- The cap keeps two angular-contact bearings in the housing of a lift's ball screw.
- Housing face: 72 × 72 mm, with four M6 threads at ±27 mm from the screw's axis in both directions.
- Bearings: 7204, outer ring 47 mm, inner ring 32 mm at its face. Their end lies flush with the housing.
- A 25 mm ball screw passes through and turns.
- The lifted load pushes the screw away from the cap, into the housing. The cap is loaded only when the drive pulls the lift down, with 2 kN at most.
- The nut's screw heads come within 29 mm of the housing face.
- Dry indoor use; 30 a year.

With the main thrust going into the housing, a flat plate is enough for the 2 kN that comes the other way. That is 0.5 kN on each M6 screw.

The centre hole is 39 mm. It laps the outer ring by 4 mm all round, yet stays 3.5 mm clear of the turning inner ring and 7 mm clear of the screw. The plate is 71 mm square with 5 mm corners, so it never overhangs the 72 mm housing. At 4.76 mm thick, with cap heads of 6 mm, it leaves about 18 mm to the nut.

All its features are through cuts, so it is laser cut from S355 and zinc plated, with nothing to machine. The four 6.6 mm holes need no accuracy, because the housing's bore centres the bearings.

CAD program (CadQuery, mm):

```python
"""Bearing cap."""

import cadquery as cq

T5 = 4.76
CLEAR = {3: 3.4, 4: 4.5, 5: 5.5, 6: 6.6, 8: 9, 10: 11, 12: 13}
SIDES = (-1, 1)
HOUSING_W = 72
CAP_SCREW = 27

CAP_HOLES = [(a * CAP_SCREW, b * CAP_SCREW) for a in SIDES for b in SIDES]


def make_bearing_cap():
    return (
        cq.Workplane("XY")
        .rect(HOUSING_W - 1, HOUSING_W - 1)
        .extrude(T5)
        .edges("|Z")
        .fillet(5)
        .cut(cq.Workplane("XY").circle(39 / 2).extrude(T5))
        .cut(cq.Workplane("XY").pushPoints(CAP_HOLES).circle(CLEAR[6] / 2).extrude(T5))
    )


result = make_bearing_cap()
```
